We need the lower terminal of a vacuum capacitor, 2,000 a year. It stands on a flat conductor and carries the 1.3 kg unit and 50 A rms at 13.56 MHz.

Take the conductor's face as zero. Six M4 screws hold the terminal there, equally spaced on a 59.7 mm circle. Above it is the flat copper floor of the housing, to which it is brazed at about 800 °C. The housing is 75 across and its rim hangs 1.5 below that floor. Leave at least 10 mm under the rim for the screws and a spanner from the side, and keep the floor no higher than 16. A central spigot, 11.9 in diameter, comes 6.8 down through the floor and must centre your piece. Stay within 80 mm across. It works in cabinet air at up to 110 °C.

The piece has to lift the housing off the conductor, spread out to the screw circle and conduct well. A flanged cup does all three, and copper sheet of 1.52 can be drawn to that shape in a press, with far less waste than turning a 71 mm bar.

It is 14 high. Less the 1.5 of rim and the 1.52 flange, this leaves 11 mm for the screws. The neck is 38 across with a 3 mm bend, so the flange is flat from 22 mm radius outward. A 9 mm washer on the screw circle reaches in to 25.4 and lies flat.

The flange is 71 across. Its six slots are 5 wide and run out through the edge, so the trimming die cuts rim and slots in one go. The 12 mm hole in the top fits the spigot with 0.1 of play for the braze.

The part in build123d (millimetres):

```python
"""Foot."""

from build123d import *

BOLT_COUNT = 6
FOOT_D, FOOT_NECK_D, FOOT_H, FOOT_T, FOOT_R = 71, 38, 14, 1.52, 3
FOOT_SLOT_W, FOOT_SLOT_L = 5, 7.5
SPIGOT_D = 12


def hat(flange_d, inset=0):
    """The room under a face of the foot, inset from its upper face."""
    neck, flange, top = FOOT_NECK_D / 2 - inset, FOOT_T - inset, FOOT_H - inset
    with BuildPart() as part:
        with BuildSketch(Plane.XZ) as section:
            Polygon((0, -1), (flange_d / 2, -1), (flange_d / 2, flange), (neck, flange), (neck, top), (0, top), align=None)
            fillet(section.vertices().sort_by_distance((neck, flange))[0], FOOT_R + inset)
            fillet(section.vertices().sort_by_distance((neck, top))[0], FOOT_R + FOOT_T - inset)
        revolve(axis=Axis.Z)
    return part.part


with BuildPart() as part:
    add(hat(FOOT_D))
    add(hat(FOOT_D, FOOT_T), mode=Mode.SUBTRACT)
    Hole(SPIGOT_D / 2)
    with BuildSketch():
        with PolarLocations(FOOT_D / 2, BOLT_COUNT):
            SlotCenterToCenter(2 * FOOT_SLOT_L, FOOT_SLOT_W)
    extrude(amount=FOOT_T, mode=Mode.SUBTRACT)

result = part.part
```
